Two flat levers of a toy walker must be hinged face to face by a pupil's fingers, and parted again later. This part is the hinge. Datum: hinge axis, midway between the levers.

- Each lever's eye is 3.5 mm thick; the eyes lie 0.2 mm apart.
- Bore 5.0 mm, with a recess in both faces of each eye, 6.3 mm wide and 0.65 mm deep, coned to the bore at 0.95 mm.
- The levers rock by about 32 degrees against each other, dry, at up to 48 cycles a minute.
- Load across the hinge: 2.5 N.
- Other parts pass close by, so nothing may project from the outer faces.
- It must stay in the first lever while the second is fitted.
- 300,000 a year.

Only 7.2 mm separates the outer faces, and the pin has to snap at both ends. It is a tube, 4.8 mm outside and about 2.6 mm inside, split from each end by a slot 5.1 mm deep. The two slots are crossed, so they can overlap in the middle without cutting the pin apart.

Barbs stand out 0.4 mm and catch by 0.3 mm. Closing prongs this short strains them about 1.5 × 1.85 × 0.3 / 4.65² = 4 %. That is too much for repeated use in ABS, so the pin is acetal, which also runs well dry. Return faces at 45 degrees let it pull out.

A collar, 5.9 mm across and 1.3 mm long, lies in the facing recesses and stops the pin sliding through either eye. The heads sink into the outer recesses. The pin can shift 0.1 mm either way, so at the full 7.2 mm one head could stand 0.1 mm out of its lever. Each tip therefore ends 0.1 mm short of the outer face, which makes the pin 7.0 mm long, and a head that has shifted all the way out is just flush. Only the tips are shortened: the barbs stay where the eyes need them.

It is injection moulded, parted lengthwise, with a slide in each end for hollow and slot.

The part in build123d (millimetres):

```python
"""Snap pin."""

from build123d import *

FINE_DRAFT = 0.6  # degrees, on the hollow and the slots
ROUND = 0.3  # of small edges and inside corners
LEAD = 0.3  # lead-in of pins and bores
THICK = 3.5
END_PLAY = 0.2  # for each eye on a pin: half of it at the shoulder and half under the barb
LAYER = THICK + END_PLAY
PIN_D = 4.8
AXLE_STEP = 0.8
BARB = 0.4  # stands out of each prong and catches by 0.3; lead-in 29 degrees, return face 45, so that the kit pulls apart again
HEAD, HEAD_LAND, HEAD_LEAD, PIN_ROOT = 0.95, 0.1, 0.25, 0.2
SLOT = 1.1
SNAP_PIN_SPAN = THICK + LAYER  # over the outer faces of both levers
SNAP_PIN_LENGTH = SNAP_PIN_SPAN - END_PLAY  # so that neither head stands out when the pin shifts
SNAP_PIN_CORE = 2.6
SNAP_PIN_SLOT = 5.2  # depth from the lever's outer face; 5.1 from the tip
COLLAR_D, COLLAR = 5.9, 2 * (HEAD - LEAD)  # lies in the recesses of both eyes
SEAT_D = 6.6  # how far across the pin each slot is cut: right through the collar


def split_pin(length, d=PIN_D, journal=0):
    """A pivot pin along z, with a thicker journal at its root if it is an axle, and a barb toward +y and -y.

    Along x the head is no wider than the neck, so it passes the bore once the prongs close.
    """
    r, neck = d / 2, length - HEAD
    root = r + AXLE_STEP / 2 if journal else r
    step = [(root, journal - LEAD), (root - LEAD, journal), (r, journal)] if journal else []
    with BuildPart() as head:
        with BuildSketch(Plane.XZ):
            Polygon((0, neck - BARB), (r - 2 * BARB, neck - BARB), (r, neck + BARB), (r, neck + BARB + HEAD_LAND), (r - HEAD_LEAD, length), (0, length), align=None)
        revolve(axis=Axis.Z)
    with BuildPart() as pin:
        with BuildSketch(Plane.XZ):
            with BuildLine():
                RadiusArc((root + PIN_ROOT, 0), (root, PIN_ROOT), PIN_ROOT)
                Polyline((root, PIN_ROOT), *step, (r, neck + BARB), (0, neck + BARB), (0, 0), (root + PIN_ROOT, 0))
            make_face()
        revolve(axis=Axis.Z)
        with Locations((0, BARB), (0, -BARB)):
            add(head.part)
    return pin.part


def pin_core(d, depth):
    """The hollow in a split pin whose tip is at z = 0."""
    with BuildPart() as core:
        with BuildSketch():
            Circle(d / 2)
        extrude(amount=-depth, taper=FINE_DRAFT)
    return core.part


def pin_hollow(core_d, core_depth, slot_depth, slot_width=SLOT):
    """That hollow with the slot between the prongs, which is rounded at its bottom."""
    with BuildPart() as hollow:
        with BuildSketch(Plane.YZ) as slot:
            with Locations((0, -slot_depth / 2)):
                Trapezoid(slot_width, slot_depth, 90 - FINE_DRAFT, rotation=180)
            fillet(slot.vertices().group_by(Axis.Y)[0], ROUND)
        extrude(amount=SEAT_D / 2, both=True)
        add(pin_core(core_d, core_depth))
    return hollow.part


SNAP_PIN_ENDS = [Plane((0, 0, 0), x_dir=(1, way, 0), z_dir=(0, 0, way)) for way in (1, -1)]

half = SNAP_PIN_SPAN / 2
with BuildPart() as pin:
    Cylinder(COLLAR_D / 2, COLLAR)
    with Locations(*(end.offset(COLLAR / 2) for end in SNAP_PIN_ENDS)):
        add(split_pin(half - COLLAR / 2))
    Cylinder(SEAT_D / 2, SNAP_PIN_LENGTH, mode=Mode.INTERSECT)  # cuts back the tips only; the barbs stay in place
    with Locations(*(end.offset(half) for end in SNAP_PIN_ENDS)):
        add(pin_hollow(SNAP_PIN_CORE, half, SNAP_PIN_SLOT), mode=Mode.SUBTRACT)

result = pin.part
```
